- Keeps a floating planet carrier from rubbing on the output cage ahead of it. Datum: the carrier's front face, 31 mm across.
- The cage's rear face is 0.8 mm ahead and 30 mm across. It has a 9.5 mm opening in the middle and three holes, 6.6 mm at the edge, on a 10.5 mm radius.
- Those holes hold 6 mm pins that must not creep out.
- A sun gear, 7.2 mm over its tips, turns with the carrier and passes through the middle.
- The carrier needs some axial play.
- Sliding speed: 360 rpm. The gears are straight-toothed, so thrust is small.
- Packed in grease for life; 500 a year.

With holes in the cage's face, a soft washer would be scraped by their edges. Hardened spring steel strip resists that and is already flat and of even thickness, so the ring only has to be cut out by laser.

It is 0.5 mm thick and leaves 0.3 mm of play in the 0.8 mm gap. The bore is 7.5 mm, which clears the sun's tips by 0.15 mm a side and keeps the washer roughly centred. The outside is 31 mm, equal to the carrier. The ring therefore covers the pin holes, which reach from 7.2 to 13.8 mm radius, and a creeping pin meets the washer before it can touch the carrier.

The model, in build123d:

```python
"""Carrier washer."""

from build123d import *

MODULE = 0.5
SHIFT = 0.3
SUN_Z = 12
SUN_HOB_D = MODULE * (SUN_Z + 2 + 2 * SHIFT)
SUN_TIP_D = SUN_HOB_D - 0.1  # turned, clear of the hob
CARRIER_D = 31
THRUST_T = 0.5


def washer(bore, outside, thickness):
    with BuildPart() as part:
        with BuildSketch():
            Circle(outside / 2)
            Circle(bore / 2, mode=Mode.SUBTRACT)
        extrude(amount=thickness)
    return part.part


CARRIER_WASHER = (SUN_TIP_D + 0.3, CARRIER_D)

result = washer(*CARRIER_WASHER, THRUST_T)
```
